Under each pedal arm of an exercise machine a load-bearing belt is clamped to a steel anchor. Two covers, one on each side, hide the front anchor; this is the left one. Coordinates: x forward from the arm's front axle, z up from the arm's middle.

- Arm: tube 70 wide, 40 high, with M4 threads in its side at (−548, 0) and (−420, 0).
- To be hidden: clamp and screws, x = −457 to −421, z down to −94; a brace rising rearward to (−541, −22). All within 30 of the arm's mid-plane.
- Belt: 60 wide, leaving the anchor rearward. Its running face is at z = −113 there, and a roller passes under it; stay above.
- The crank passes 74 from the mid-plane.
- The opposite cover brings a 4.2 tapping screw at (−392, −60). Its boss ends 25 past the mid-plane on this side, and the screw reaches 13.5 further.
- Kicks from shoes; 20,000 a year.

Shoes will knock it, so it is a 3 mm ABS shell, injection moulded, with its outside 45 mm from the mid-plane. That is 10 mm outside the arm and well clear of the crank. A panel sunk 0.8 mm into the outside leaves the wall 2.2 mm thick over most of the side.

In side view it is roughly a triangle. The front is upright, and the rear edge slants almost parallel to the brace, just behind it, and stays open for the belt. The bottom ends at z = −110, 3 mm above the belt's running face, so the roller never meets it. An opening in the bottom, 32 mm from the mid-plane, leaves 2 mm beside the belt.

The upper part is cut away to fit round the arm. Two sunk wells stand on the arm's side for the M4 screws, so tightening doesn't bend the shell. Low at the front, where there is no arm to screw to, a boss reaches in to 25 mm from the mid-plane and takes the other cover's screw in a 17 mm deep hole. Draft on walls and bosses lets it leave the mould sideways.

The model, in CadQuery:

```python
"""Front belt cover B, the left one: x forward from the arm's front axle, y up from the arm's middle (the brief's z), z to the right from its mid-plane."""

from math import radians, tan
import cadquery as cq

WALL, DRAFT = 3, 1.5  # mouldings
ARM_W = 70
ARM_H = 40
ARM_START = -1460
GLIDE_W = 60
BELT_COVER_HALF, BELT_COVER_Z, JOIN_SEAT = 45, -110, -25  # the covers end above the belt's running face, out of the roller's way
KEEP = [(-600, 14, 12), (-428, -140), (-364, -140), (-364, 14)]
PANEL = [(-640, -90), (-405, -90, 10), (-400, 30), (-640, 30)]
MOUTH = (-640, -430)
ARM_SCREWS = [(-548, 0), (-420, 0)]
JOIN_SCREW = (-392, -60)


def tand(angle):
    return tan(radians(angle))


def rounded(corners):
    """A sketch through corners (x, y) or (x, y, radius)."""
    points = [c[:2] for c in corners]
    sketch = cq.Sketch().polygon([*points, points[0]])
    for x, y, r in (c for c in corners if len(c) == 3):
        sketch = sketch.vertices(cq.selectors.NearestToPointSelector((x, y, 0))).fillet(r).reset()
    return sketch


def rectangle(x0, x1, y0, y1):
    return rounded([(x0, y0), (x1, y0), (x1, y1), (x0, y1)])


def prism(sketch, z0, z1, draft=0):
    """From z0 up to z1, narrowing by the draft."""
    return cq.Workplane("XY", origin=(0, 0, z0)).placeSketch(sketch).extrude(z1 - z0, taper=draft)


def tub(wall=0):
    """A drafted block with a rounded top edge; with a wall, the room inside it."""
    outline = rounded([
        (-640 + wall, BELT_COVER_Z + wall),
        (-374 - wall, BELT_COVER_Z + wall, 28 - wall),
        (-374 - wall, 50 - wall),
        (-640 + wall, 50 - wall),
    ])
    return prism(outline, 0, BELT_COVER_HALF - wall, DRAFT).faces(">Z").edges().fillet(10 - wall)


def cone(at, r, z0, z1, draft=1):
    """Of radius r at z0, growing toward z1."""
    height = abs(z1 - z0)
    start, direction = cq.Vector(*at, z0), cq.Vector(0, 0, 1 if z1 > z0 else -1)
    if not draft:
        return cq.Workplane(obj=cq.Solid.makeCylinder(r, height, start, direction))
    return cq.Workplane(obj=cq.Solid.makeCone(r, r + height * tand(draft), height, start, direction))


# Half of the cover round a belt anchor, open toward the belt
cover = (
    tub()
    .cut(tub(WALL))
    .cut(prism(rounded(PANEL), BELT_COVER_HALF - 0.8, 50))
    .intersect(prism(rounded(KEEP), 0, 50, 1))
    .cut(prism(rectangle(ARM_START, 0, -ARM_H / 2 - 1.5, 60), 0, ARM_W / 2 + 0.5, 1))
    .cut(prism(rectangle(*MOUTH, BELT_COVER_Z - 10, BELT_COVER_Z + 10), 0, GLIDE_W / 2 + 2, 1))
)

# A sunk seat for a screw's head, from the outer face down to what it is screwed to
seat = ARM_W / 2
for at in ARM_SCREWS:
    cover = (
        cover.union(cone(at, 6.5, seat, BELT_COVER_HALF - 1))
        .cut(cone(at, 4.5, seat + 2.5, BELT_COVER_HALF + 20))
        .cut(cone(at, 4.5 / 2, seat, seat + 3, 0))
    )

# A boss for a 4.2 tapping screw
top, floor = -JOIN_SEAT, BELT_COVER_HALF - WALL
cover = (
    cover.union(cone(JOIN_SCREW, 4, top, floor + 1))
    .cut(cone(JOIN_SCREW, 1.7 - (floor - top) * tand(0.5), floor, top, 0.5))
)

result = cover.mirror("XY")
```
